On each side of a furnace's hot ceramic chamber stands an insulating wall, 7,200 a year in all, that may pass no more than 220 W with its inner face at 1000 °C and its outer face at 100 °C. The inner face lies 136 mm from the chamber's axis, against 8 mm of soft packing, and up to 72 mm outward from there is free. The wall stands on a floor slab and carries half of a 4 kg roof slab 249 mm above it, so that the chamber can slide out forward, and it fits a space 393 mm long between the casing's front and rear plates.

Heat sets the thickness. Fibre board conducts about 0.15 W/m·K at these temperatures, and the wall's area is 0.392 × 0.249 = 0.098 m². The 220 W limit then needs 0.15 × 0.098 × 900 / 220 = 60 mm. I take 70 mm, which passes about 190 W.

Board is chosen over loose blanket because the wall must stand by itself and hold up the roof. Half the roof is 20 N on 70 × 392 mm, under 0.001 MPa.

The height is the full 249 mm, so the roof's weight never reaches the chamber. The length is 392 mm, 1 mm short of the space, so the slab slides in before the rear plate closes on it. Nothing passes through the wall, so it is a plain block, sawn from board, and the same piece serves left and right.

CAD program (build123d, mm):

```python
"""Wall slab."""

from build123d import *

CHAMBER_H = 120
MUFFLE_Y = 45
MUFFLE_L = 300
MUFFLE_WALL = 28
MUFFLE_H = CHAMBER_H + 2 * MUFFLE_WALL
MUFFLE_END = MUFFLE_Y + MUFFLE_L
BRICK_H = 65
WALL_T = 70
BACK_T = 65
LINING_Y = 33
BOARD_PLAY = 1
BLANKET = 8  # soft 10 mm blanket as packed: it takes up the fired muffle's scatter and growth
TUNNEL_H = BRICK_H + MUFFLE_H + BLANKET
BACK_Y = MUFFLE_END + 2 * BLANKET
BULKHEAD_Y = BACK_Y + BACK_T
SLAB_L = BULKHEAD_Y - LINING_Y - BOARD_PLAY


def block(w, h, start, end, mode=Mode.ADD):
    """A square feature along z."""
    with Locations((0, 0, (start + end) / 2)):
        Box(w, h, abs(end - start), mode=mode)


w = WALL_T
d = SLAB_L
h = TUNNEL_H

with BuildPart() as board:
    block(w, d, 0, h)

result = board.part
```
